In a vacuum feedthrough, a 25.4 mm ball turns between two bearing rings with a seal between them. This part holds all three in line. Datum: the ball's centre.

- Bearing rings: 30.45 mm outside, filling 2 to 6 mm above and below centre. The lower one needs a floor.
- Ball seal: 25 mm bore, 3 mm cord, on the equator, squeezed 15 to 18%. It is pushed in from above.
- A 25 × 2.5 mm spring O-ring lies above the upper bearing, up to +7.9 mm.
- Below: a 60 mm spacer, its top face at −9.5 mm, with a 37 × 2 mm face seal.
- Above: a 60 mm cap, its lower face at −2.5 mm, with a 35 mm pocket 10.4 mm deep. This part centres it.
- Six M5 studs on a 50 mm circle.
- Loads: 180 N down, 0.5 kN sideways. This part must stay clear of the ball.
- 50 per year.

Both bearings and the seal should share one axis, so they share one bore, turned in a single chucking from 304 bar. The bore is 30.5 mm. That leaves 2.55 mm around the ball for the 3 mm cord, a 15% squeeze, and gives the bearing rings a close fit.

The bore runs from a floor 6 mm below centre to the top of a collar that rises into the cap. The floor's 24.5 mm opening keeps the steel 0.9 mm from the ball and still leaves a 3 mm ledge under the lower bearing.

The collar is 34.9 mm outside, so it centres the cap within 0.05 mm a side. It ends 0.3 mm short of the pocket's roof, so the cap seats on the 7 mm flange and not on the collar. A taper opens the bore to 31.7 mm at the top and leads the seal in without cutting it.

The model, in CadQuery:

```python
"""Seat ring, cap side up. Z = 0 is the flange's underside; the ball's centre is at Z = 9.5."""

import cadquery as cq

SMALL_EDGE = 0.3
HOUSING_D = 60
SEAT_H = 7
STUD_N = 6
STUD_CIRCLE = 50
STUD_START = 30
STUD_CLEAR = 5.5
BALL_RISE = 2.5  # centre above the seam under the cap
SEAT_POCKET_D, SEAT_LEAD_D, SEAT_LEAD_H = 30.5, 31.7, 1.2  # one bore holds both bearing rings and the seal between them
SEAT_BORE = 24.5  # 0.9 clear of the ball
BEARING_BACK = 6
PRELOAD_GAP = 1.9  # 110 N on the bedded rings: 0.5 Nm of drag against 0.11 Nm of weight
CAP_POCKET_D = 35
REGISTER_PLAY, REGISTER_GAP = 0.1, 0.3  # of the seat ring in the cap's pocket
SEAT_POCKET_H = BEARING_BACK - BALL_RISE
CAP_POCKET_H = BALL_RISE + BEARING_BACK + PRELOAD_GAP
REGISTER_D, REGISTER_H = CAP_POCKET_D - REGISTER_PLAY, CAP_POCKET_H - REGISTER_GAP

top = SEAT_H + REGISTER_H
lead = cq.Solid.makeCone(
    SEAT_POCKET_D / 2, SEAT_LEAD_D / 2, SEAT_LEAD_H, pnt=cq.Vector(0, 0, top - SEAT_LEAD_H)
)

seat = (
    cq.Workplane("XY")
    .circle(HOUSING_D / 2)
    .extrude(SEAT_H)
    .edges("%CIRCLE")
    .chamfer(SMALL_EDGE)
    .faces(">Z")
    .workplane()
    .circle(REGISTER_D / 2)
    .extrude(REGISTER_H)
    .faces(">Z")
    .edges()
    .chamfer(SMALL_EDGE)
)
seat = (
    seat.faces(">Z")
    .workplane()
    .hole(SEAT_BORE)
    .faces("<Z")
    .edges(cq.selectors.RadiusNthSelector(0))
    .chamfer(SMALL_EDGE)
    .faces(">Z")
    .workplane()
    .hole(SEAT_POCKET_D, REGISTER_H + SEAT_POCKET_H)
    .cut(cq.Workplane(obj=lead))
)
seat = (
    seat.faces(">Z")
    .workplane()
    .polarArray(STUD_CIRCLE / 2, STUD_START, 360, STUD_N)
    .hole(STUD_CLEAR)
)

result = seat
```
